A robot car's wheel drives hang under its deck, each gripped between two identical hangers. Design the hanger. Datum: the midpoint between the drive's two screws.
- The M3 screws run level through the drive, 8.5 mm above and below the datum.
- The deck's underside is 11.25 mm above the datum, and the deck is 2.5 mm thick. Its opening is 13.7 mm long and 2.2 wide; on the wheel side it is a notch of the same length, 1.8 deep and open at the deck's edge. The hanger must hang from the deck's top, where 15 mm of height is free.
- On the wheel side, 5.2 mm lies between drive and wheel, shared with screw heads 2.4 mm high.
- A hand on the car pulls the worst-placed hanger, on the side away from the wheel, down with 44 N.
- Dry classroom use; 40,000 a year.

A flat T does the whole job, so I cut it by laser from 2 mm acrylic, with nothing to bend. The sheet passes the 2.2 mm opening and leaves 0.8 mm between the screw heads and the wheel.

The neck is 13.5 mm wide. The head is 17 mm wide and 5 high, so a shoulder of 1.75 mm rests on the deck at each end. Less the play in the opening, the two shoulders bear on 6.6 mm², and 44 N gives about 7 MPa. Across a screw hole 10.3 × 2 mm is left, at 2 MPa. Both are small for acrylic.

The holes are 3.2 mm, and 4.75 mm of sheet lies below the lower one's centre. The T is symmetrical, so it can't be fitted the wrong way round. The outer corners are rounded by 1 mm.

CAD program (FreeCAD, mm):

```python
"""Motor tab. Drawn flat, from the middle between its holes."""

import FreeCAD as App
import Part
from FreeCAD import Vector

SHEET, THIN_SHEET = 2.5, 2  # black acrylic: the deck; this tab
M3_CLEAR = 3.2
WHEEL_D = 66
AXLE_Z = WHEEL_D / 2
CASE_W = 22.5
MOUNT_PITCH = 17
DECK_Z = AXLE_Z + CASE_W / 2
DECK_TOP = DECK_Z + SHEET
TAB_W = 13.5
TAB_HEAD_W = 17
TAB_HEAD_H = 5
TAB_EDGE = 4.75

neck, foot = DECK_TOP - AXLE_Z, -MOUNT_PITCH / 2 - TAB_EDGE
head = neck + TAB_HEAD_H
points = [(TAB_W / 2, foot), (TAB_W / 2, neck), (TAB_HEAD_W / 2, neck), (TAB_HEAD_W / 2, head),
          (-TAB_HEAD_W / 2, head), (-TAB_HEAD_W / 2, neck), (-TAB_W / 2, neck), (-TAB_W / 2, foot)]
outline = Part.makePolygon([Vector(x, y, 0) for x, y in points + points[:1]])
tab = Part.Face(outline).extrude(Vector(0, 0, THIN_SHEET))

# the upright edges at the foot and at the top of the head
corners = [e for e in tab.Edges
           if abs(e.CenterOfMass.z - THIN_SHEET / 2) < 0.01
           and (abs(e.CenterOfMass.y - foot) < 0.01 or abs(e.CenterOfMass.y - head) < 0.01)]
tab = tab.makeFillet(1, corners)

for y in (MOUNT_PITCH / 2, -MOUNT_PITCH / 2):
    tab = tab.cut(Part.makeCylinder(M3_CLEAR / 2, THIN_SHEET + 2, Vector(0, y, -1)))

result = tab
Part.show(result)
```
